This part carries a drone's tilting rotor and encloses the gear motor that tilts it. Take the tilt axis, where it crosses the rotor's axis, as datum. The rotor's seat straddles the part with legs whose inner faces are 34 mm inboard and 26 mm outboard, swings ±25° and turns on a 15 mm shaft in two 15 x 28 x 7 bearings, with a 2 mm ring inside each leg. The gear motor, 42 mm across and 78 mm long, lies parallel, 46 mm below, with four M4 screws on a 35 mm circle and a 12 x 22 x 7 shaft seal inboard. The arm holds the part between cheeks 54.3 mm apart by two M6 bolts, 76 mm below the axis, 33 mm inboard and 31 mm outboard. A cover with a gasket closes the part 46 mm outboard by four M3 screws: two 33 mm below the axis and 56 mm apart, two 78.5 mm below and 45 mm apart. Loads are 350 N of lift and a gyroscopic moment of 73 N m that reverses with each tilt. Chemicals must stay out. Yearly: 4,000.

The reversing moment governs. With the bearings at the ends of a 56 mm trunnion, their centres are 49 mm apart and each sees 73 / 0.049 = 1.5 kN, plus up to 0.2 kN of the lift.

The trunnion stands on the roof of the gear motor's box. On a central neck alone, that load would bend a roof only about 3 mm thick. So a 5 mm gusset under each bearing runs from the trunnion out to both side walls, which carry the load down to the bolts. A 7.6 mm neck joins the gussets.

Die casting in A380 suits this shape and number. Two slides form the bays between the gussets and, below these, the box's sides between the raised bands, which would otherwise be undercut. The box is cored from its open outboard end. The bearing and seal seats are then bored, and flats for the cheeks are milled 54.2 mm apart. Raised bands thicken the sides near the bolts. The inboard end wall is 4 mm thick and carries the gear motor. The two M6 bolts and the four M4 screws pass through clearance holes into the box. Bare, these would let chemicals in, so all six go in with neutral-cure silicone sealant. On the M4 screws it goes under the heads. The M6 bolts' heads and nuts bear on the arm's cheeks, not on this part, so there it fills the holes in both side walls round the bolt. It is renewed whenever a bolt or screw has been out.

The model, in build123d:

```python
"""Servo housing. The origin is the brief's datum; x points aft, y up and z outboard along the tilt axis."""

import math
from collections import namedtuple
from build123d import *

Bore = namedtuple("Bore", "at along d depth kind", defaults=[""])  # kind: drilled, "tap" or "ream"
PITCH = {2.5: 0.45, 3: 0.5, 4: 0.7, 5: 0.8, 6: 1, 8: 1.25, 12: 1.5}  # ISO 261: coarse, but fine for M12
CLEAR = {2.5: 2.9, 2.9: 3.2, 3: 3.4, 3.9: 4.3, 4: 4.5, 5: 5.5, 6: 6.6, 8: 8.4}
UP, DOWN, FORE, AFT, OUT, IN = (Vector(v) for v in ((0, 0, 1), (0, 0, -1), (-1, 0, 0), (1, 0, 0), (0, -1, 0), (0, 1, 0)))
DRAFT, SEAT_FIT, LEAD_IN = 1.5, 0.01, 0.5  # bearing seats are M7


def polar(r, angle):
    return r * math.cos(math.radians(angle)), r * math.sin(math.radians(angle))


def ring_of(r, count, start=0):
    return [polar(r, start + 360 * k / count) for k in range(count)]


def corners(dx, dy, x=0, y=0):
    return [(x - dx, y - dy), (x + dx, y - dy), (x + dx, y + dy), (x - dx, y + dy)]


def lean(height, angle=DRAFT):
    return height * math.tan(math.radians(angle))


SERVO_DROP = 46
SERVO_SPAN, SERVO_W, SERVO_LOW, SERVO_TOP, SERVO_WALL, SERVO_SEAM, SERVO_FLAT = (-44, 46), 28, -84, -20, 3, 24, 27.1
TRUNNION_SPAN = (-32, SERVO_SEAM)
TRUNNION_D = 36
TILT_BEARING = (15, 28, 7, 19.2)
TRUNNION_NECK, GUSSET_T, GUSSET_EDGE = 7.6, 5, [(SERVO_W - 0.5, SERVO_TOP - 5), (17, 5)]  # a gusset under each bearing ties the trunnion to both side walls
SERVO_BANDS, SERVO_BAND_T = [(-40, -26), (SERVO_SEAM, 38)], 1.5
MOUNT_BOLTS = (-33, 31)
MOUNT_BOLT_Y = -76
MOUNT_TOP = -61
GEAR_SCREWS = ring_of(17.5, 4, 45)
CAP_RIM = 50
CAP_SCREWS = [(-28, -33), (28, -33)]
SERVO_LID_SCREWS = [(-22.5, -78.5), (22.5, -78.5)]
CUT = Mode.SUBTRACT


def outline(points, r=0):
    """The sketch of a polygon with round corners; a third number at a corner is its own radius."""
    if sum(a[0] * b[1] - a[1] * b[0] for a, b in zip(points, [*points[1:], points[0]])) < 0:
        points = points[::-1]
    with BuildSketch() as sketch:
        Polygon(*(p[:2] for p in points), align=None)
        for p in points:
            if radius := p[2] if len(p) > 2 else r:
                fillet(sketch.vertices().sort_by_distance((*p[:2], 0))[0], radius)
    return sketch.sketch.face()


def prism(face, z0, z1, draft=0):
    """A sketch extruded from z0 to z1; with draft it narrows on the way."""
    solid = Solid.extrude_taper(face, (0, 0, abs(z1 - z0)), draft) if draft else Solid.extrude(face, (0, 0, abs(z1 - z0)))
    return Pos(0, 0, z0) * (solid if z1 > z0 else solid.mirror(Plane.XY))


def pad(face, z0, z1, draft=0, on=Pos(), mode=Mode.ADD):
    add(on * prism(face, z0, z1, draft), mode=mode)


def pocket(face, z0, z1, draft=0, on=Pos()):
    pad(face, z0, z1, draft, on, CUT)


def cone(at, along, d, length, draft=0):
    plane = Plane(at, z_dir=along)
    return Solid.make_cone(d / 2, d / 2 - lean(length, draft), length, plane) if draft else Solid.make_cylinder(d / 2, length, plane)


def bosses(points, d, z0, z1, draft=0, on=Pos(), mode=Mode.ADD):
    """Round bosses, d across at z0."""
    add([on * cone((*p[:2], z0), UP if z1 > z0 else DOWN, d, abs(z1 - z0), draft) for p in points], mode=mode)


def holes(points, d, z0, z1, draft=0, on=Pos()):
    bosses(points, d, z0, z1, draft, on, CUT)


def lead_in(at, along, d):
    """The chamfer at the mouth of a bore."""
    add(cone(at, along, d + 2 * LEAD_IN, 2 * LEAD_IN, 45), mode=CUT)


MIDDLE = [(0, 0)]


def spun(profile, arc=360):
    return Solid.revolve(Plane.XZ * outline(profile), arc, Axis.Z)


def drilled_depth(bore):
    """How deep the drill's full diameter goes: past the thread or the reamed length."""
    return bore.depth + {"tap": 2 * PITCH.get(bore.d, 0), "ream": 1, "": 0}[bore.kind]


def drill_point(d):
    return 0.3 * d if d <= 25 else 0  # larger drills are flat


def drill(bores):
    for b in bores:
        r, deep = (b.d - PITCH[b.d] * 1 if b.kind == "tap" else b.d) / 2, drilled_depth(b)
        thread = [(b.d / 2, b.depth), (r, b.depth)] if b.kind == "tap" else []
        yield Plane(b.at, z_dir=b.along).location * spun([(0, -0.6), (b.d / 2, -0.6), *thread, (r, deep), (0, deep + drill_point(2 * r))])


def drilling(bores):
    add(list(drill(bores)), mode=CUT)


ALONG_X = Plane.YZ.location
SERVO_HOLES = [*(Bore((-SERVO_W, MOUNT_BOLT_Y, z), AFT, CLEAR[6], 2 * SERVO_W + 1) for z in MOUNT_BOLTS), *(Bore((x, y, SERVO_SPAN[1]), DOWN, 3, 8, "tap") for x, y in CAP_SCREWS + SERVO_LID_SCREWS),
               *(Bore((x, y - SERVO_DROP, SERVO_SPAN[0]), UP, CLEAR[4], 5) for x, y in GEAR_SCREWS)]
GEAR_Z, SEAL = SERVO_SPAN[0] + 4, (12, 22, 7)  # the gear's face; its lip seal
SEAL_Z = GEAR_Z - 2 - SEAL[2]


def servo_plan(inset=0, top=SERVO_TOP):
    return outline(corners(SERVO_W - inset, (top - SERVO_LOW) / 2 - inset, 0, (top + SERVO_LOW) / 2), 6 - inset)


machined = True

stock = 0 if machined else 0.8
bay = outline(corners(-SERVO_TOP, (TRUNNION_SPAN[1] - TRUNNION_SPAN[0]) / 2 - GUSSET_T, 0, sum(TRUNNION_SPAN) / 2), 2)
with BuildPart() as housing:
    pad(outline([*GUSSET_EDGE, *((-x, y) for x, y in GUSSET_EDGE[::-1])]), SERVO_SEAM, TRUNNION_SPAN[0], 0.7)
    for s in (-1, 1):  # a bay on each side leaves the two gussets and the neck
        pocket(bay, s * SERVO_W, s * TRUNNION_NECK / 2, DRAFT, ALONG_X)
    for z in SERVO_SPAN:
        pad(servo_plan(), SERVO_SEAM, z, 0.7)
    for span in (SERVO_BANDS[0][::-1], SERVO_BANDS[1]):  # raised bands over the bolts
        pad(outline(corners(SERVO_W + SERVO_BAND_T, 18, 0, SERVO_TOP - 24.5)), *span, 0.7)
    bosses(MIDDLE, TRUNNION_D, SERVO_SEAM, TRUNNION_SPAN[0], 0.7)
    bosses(CAP_SCREWS, 8.6, SERVO_SEAM, SERVO_SPAN[1], 1)
    bosses([(0, -SERVO_DROP)], 26.6, SERVO_SPAN[0] + 1, SEAL_Z, 2)
    pocket(outline(corners(SERVO_W - SERVO_WALL, (SERVO_TOP - SERVO_LOW) / 2 - SERVO_WALL + 0.3, 0, (SERVO_TOP + SERVO_LOW) / 2), 4), CAP_RIM, GEAR_Z, 1)
    bosses(SERVO_LID_SCREWS, 9.6, GEAR_Z, SERVO_SPAN[1], 0.7)
    holes(MIDDLE, 25.4, SERVO_SEAM, TRUNNION_SPAN[0], 1)
    holes([(0, -SERVO_DROP)], SEAL[1] - stock, GEAR_Z, SEAL_Z, 2 * stock)
    for z, s in zip(TRUNNION_SPAN, (1, -1)):
        holes(MIDDLE, TILT_BEARING[1] - SEAT_FIT - stock, z, z + s * (TILT_BEARING[2] - stock / 2), 3 * stock)
    if machined:
        for s in (-1, 1):  # flats for the mount's cheeks
            pocket(outline(corners(3, 15, s * (SERVO_FLAT + 3), MOUNT_TOP + 0.5 - 15)), *SERVO_SPAN)
        for z, along in zip(TRUNNION_SPAN, (UP, DOWN)):
            lead_in((0, 0, z), along, TILT_BEARING[1])
        lead_in((0, -SERVO_DROP, SEAL_Z), UP, SEAL[1])
        drilling(SERVO_HOLES)  # the mount's bolts and the gear motor's screws go in with sealant

result = housing.part
```
